Two battery packs ride side by side on top of a drone's plastic tank, and they need a base to be strapped to. Each pack is 92 mm wide, 210 mm long and 64 mm high, and weighs 2.6 kg; allow 1 mm between them. The tank's bay is 196 mm wide.

From a point midway across the bay and 113 mm behind the foot of its front wall, with y pointing aft, five M4 threads stand 1.5 mm above the tank's surface: at x ±60, y -90; at x ±60, y 85; and at x 0, y 132. The packs lie from y -107 to 103, on a 5 mm foam pad that goes between them and the base. The pad is 184 mm wide and 206 mm long, with an 11 mm hole round each of the four screw heads under the packs, and a window 56 mm wide and 146 mm long under each pack. Two 20 mm straps go round packs and base together, in grooves in the tank below, at y -62 and y 57. The packs must not press on the tank's skin between the threads, even in a 2 g landing. Every gram counts. It gets wet with crop chemicals. We need 500 a year.

A flat plate does the whole job, so it is laser cut from 2 mm 5052-H32 and anodised, with no tooling to pay for at 500 a year.

It is 186 mm wide, 1 mm more than the two packs with their gap, so the straps pull straight down their sides. A narrowing tail reaches back to the fifth screw. Corners are rounded by 5 mm.

At 2 g the packs weigh 102 N. They are far stiffer than the plate, so the pad spreads this evenly, and half of it comes down on the pad's ends, over the screws. The other 50 N bends the plate over the 175 mm between front and rear screws. Only 83 mm of its width runs from front to rear unbroken by slots. Counting that alone, the plate sags about 1.0 mm, and its ends sag 0.3 mm more between their screws. Together that is 1.3 mm, less than the 1.5 mm it stands above the tank. Fourteen slanted slots, 56 x 7 mm, take out 29 g and let water drain. Slanting them spreads the loss, so no line straight across the plate is cut nearly through.

The part in OpenSCAD (millimetres):

```openscad
// Battery tray.

$fn = 96;

PACK_W = 92;
TRAY_T = 2;
TRAY_SCREWS = [[-60, -90], [60, -90], [-60, 85], [60, 85], [0, 132]];

half = PACK_W + 1;
corner_r = 5;
eps = 0.01;

// A whole outline from its half on the +x side.
function both(half) = concat(
    half,
    [for (i = [len(half) - 1 : -1 : 0]) if (half[i][0] != 0) [-half[i][0], half[i][1]]]
);

module blank() {
    // Outer corners, then inner ones
    offset(r = corner_r) offset(delta = -corner_r)
        offset(r = -corner_r) offset(delta = corner_r)
            polygon(both([[half, -108], [half, 104], [32, 104], [22, 146]]));
}

module slot(length, width) {
    hull()
        for (side = [1, -1])
            translate([side * (length - width) / 2, 0])
                circle(d = width);
}

module tray() {
    difference() {
        linear_extrude(TRAY_T)
            blank();
        translate([0, 0, -eps])
            linear_extrude(TRAY_T + 2 * eps) {
                for (side = [1, -1], y = [-66 : 22 : 66])
                    translate([side * 42, y])
                        rotate(side * 25)
                            slot(56, 7);
                for (p = TRAY_SCREWS)
                    translate(p)
                        circle(d = 4.5);
            }
    }
}

tray();
```
